Please design the flange that bolts an airlock valve to its duct; 300 a year, two per valve.

Datum is the port's centreline. The flange is welded round a steel tube of 262 mm outside diameter, its face flush with the tube's end. The duct's flange takes eight M10 bolts on a 305 mm circle, with the holes straddling the centrelines. The upper flange carries the valve's 133 kg. The lower one also has a 5 mm bracket plate welded on its back. That plate stands 120 to 125 mm from the centreline, and its foot runs out to 111 mm measured along the plate. We want a single design for both places.

The bracket's foot decides the outside size. Its far corner lies √(111² + 125²) = 167 mm from the centreline, so a diameter of 336 mm just holds it. The upper flange needs less, but one design means one laser program and no mix-ups.

I use 6 mm S235, laser cut and left flat. The valve's weight is only about 165 N a bolt. The 262.4 mm hole gives 0.4 mm of play on the tube, so the flange slides on and can be squared before welding.

The eight bolt holes are 11 mm, larger than the plate is thick, so the laser cuts them cleanly and nothing needs drilling. They start half a pitch off the centreline. A 20 mm washer still leaves 11.5 mm to the tube for the weld.

CAD program (FreeCAD, mm):

```python
"""Port flange."""

import math

import FreeCAD as App
import Part
from FreeCAD import Vector

PLATE = 6
SLIP = 0.4  # play of the flange on its tube, set by the gap left for the weld in the rolled tube's seam
CLEAR = {6: 6.6, 10: 11, 12: 13.5}  # clearance holes
NECK_R, NECK_T = 127, 4
FLANGE_D, FLANGE_PCD, FLANGE_HOLES = 336, 305, 8

outside = FLANGE_D
inside = 2 * (NECK_R + NECK_T) + SLIP
t = PLATE

cutters = [Part.makeCylinder(inside / 2, t)]
for i in range(FLANGE_HOLES):
    a = math.radians(180 / FLANGE_HOLES + i * 360 / FLANGE_HOLES)
    centre = Vector(FLANGE_PCD / 2 * math.cos(a), FLANGE_PCD / 2 * math.sin(a), 0)
    cutters.append(Part.makeCylinder(CLEAR[10] / 2, t, centre))

result = Part.makeCylinder(outside / 2, t).cut(cutters)
Part.show(result)
```
